A folding two-blade propeller is held between two bars, and this is the lower one, which bolts to the motor. The motor offers a flat boss 22 mm across, a 4 mm pilot on the rotor axis and two M3 threads 7.5 mm either side of it, for cap screws with heads 5.5 mm across and 3 high. At right angles to these, 30 mm either side of the axis, a 5.03 mm steel pin is pressed in for each blade. The blade roots are 13 mm wide. The upper bar lies 7 mm above this one, and its middle reaches 2 mm down. At 5,000 rpm each blade pulls outward with 800 N. 720 are needed a year, half red and half black to show the sense of rotation.

Two blades pull against each other through this bar, so it is mainly a tie. I mill it from 7075-T6, 4 mm thick and 13 mm wide like the blade roots, with round ends about the pins.

Slots of 17 by 6.5 mm lighten it between hub and pins. They leave 6.5 x 4 = 26 mm². Even if the lower bar took all 800 N, that is 31 MPa, and the pin would press its hole with 800 / (5 x 4) = 40 MPa.

Two round lobes, 9 mm across, carry the hub screws. A 2 mm boss on the upper side joins them, with 6 mm recesses in which the screw heads sit on the bar's own face. The heads stand 1 mm out of the boss, and 3 mm are free below the upper bar's middle.

The pin holes are 5 mm, for 0.03 mm of press. The bar is symmetrical, so one shape serves both senses of rotation and only the anodising differs.

CAD program (FreeCAD, mm):

```python
"""CW lower bar."""

import math
import FreeCAD as App
import Part
from FreeCAD import Vector

CLEAR = {2.5: 2.9, 3: 3.4, 4: 4.5, 5: 5.2}
BAR_W = 13
BAR_LOBE_D = 9
BLADE_BOLT_X = 30
HUB_SCREW_Y = 7.5
LOWER_BAR_T = 4
BAR_BOSS_T = 2
BAR_SLOT, BAR_SLOT_X, HUB_PILOT_D, BAR_FILLET, HUB_RECESS_D = (17, 6.5), 15.5, 4, 2.5, 6
BLADE_PIN_D = 5


def arc(a, b, c):
    return Part.Arc(a, b, c).toShape()


def slot(centers, width):
    """Slot along x, with its arc centres this far apart."""
    x, r = centers / 2, width / 2
    return Part.Face(Part.Wire([
        Part.makeLine(Vector(-x, -r, 0), Vector(x, -r, 0)),
        arc(Vector(x, -r, 0), Vector(x + r, 0, 0), Vector(x, r, 0)),
        Part.makeLine(Vector(x, r, 0), Vector(-x, r, 0)),
        arc(Vector(-x, r, 0), Vector(-x - r, 0, 0), Vector(-x, -r, 0)),
    ]))


def bar_outline():
    half, r = BAR_W / 2, BAR_LOBE_D / 2
    # fillet centre, and the point where the fillet meets the lobe
    fy = half + BAR_FILLET
    fx = math.sqrt((r + BAR_FILLET) ** 2 - (fy - HUB_SCREW_Y) ** 2)
    a = math.atan2(fy - HUB_SCREW_Y, fx)
    tx, ty = r * math.cos(a), HUB_SCREW_Y + r * math.sin(a)
    # middle of the fillet arc
    m = (math.pi + a + 1.5 * math.pi) / 2
    mx, my = fx + BAR_FILLET * math.cos(m), fy + BAR_FILLET * math.sin(m)

    edges = []
    for s in (1, -1):
        edges += [
            arc(Vector(s * BLADE_BOLT_X, -s * half, 0),
                Vector(s * (BLADE_BOLT_X + half), 0, 0),
                Vector(s * BLADE_BOLT_X, s * half, 0)),
            Part.makeLine(Vector(s * BLADE_BOLT_X, s * half, 0), Vector(s * fx, s * half, 0)),
            arc(Vector(s * fx, s * half, 0), Vector(s * mx, s * my, 0), Vector(s * tx, s * ty, 0)),
            arc(Vector(s * tx, s * ty, 0),
                Vector(0, s * (HUB_SCREW_Y + r), 0),
                Vector(-s * tx, s * ty, 0)),
            arc(Vector(-s * tx, s * ty, 0), Vector(-s * mx, s * my, 0), Vector(-s * fx, s * half, 0)),
            Part.makeLine(Vector(-s * fx, s * half, 0), Vector(-s * BLADE_BOLT_X, s * half, 0)),
        ]
    return Part.Face(Part.Wire(edges))


def hub_bar(thick, recess=0):
    """The boss lies below z = 0, and faces the other bar."""
    bar = bar_outline().extrude(Vector(0, 0, thick))
    boss = slot(2 * HUB_SCREW_Y, BAR_LOBE_D).rotated(Vector(0, 0, 0), Vector(0, 0, 1), 90)
    boss = boss.extrude(Vector(0, 0, -BAR_BOSS_T))
    if recess:
        for y in (HUB_SCREW_Y, -HUB_SCREW_Y):
            boss = boss.cut(Part.makeCylinder(recess / 2, 2 * thick, Vector(0, y, -thick)))

    holes = [Part.makeCylinder(HUB_PILOT_D / 2, 2 * thick, Vector(0, 0, -thick))]
    length, width = BAR_SLOT
    for x in (BAR_SLOT_X, -BAR_SLOT_X):
        profile = slot(length - width, width).translated(Vector(x, 0, -thick))
        holes.append(profile.extrude(Vector(0, 0, 2 * thick)))
    for x in (BLADE_BOLT_X, -BLADE_BOLT_X):
        holes.append(Part.makeCylinder(BLADE_PIN_D / 2, 2 * thick, Vector(x, 0, -thick)))
    for y in (HUB_SCREW_Y, -HUB_SCREW_Y):
        holes.append(Part.makeCylinder(CLEAR[3] / 2, 2 * thick, Vector(0, y, -thick)))
    return bar.cut(holes).fuse(boss.cut(holes))


def make_lower_bar():
    return hub_bar(LOWER_BAR_T, HUB_RECESS_D)


result = make_lower_bar()
Part.show(result)
```
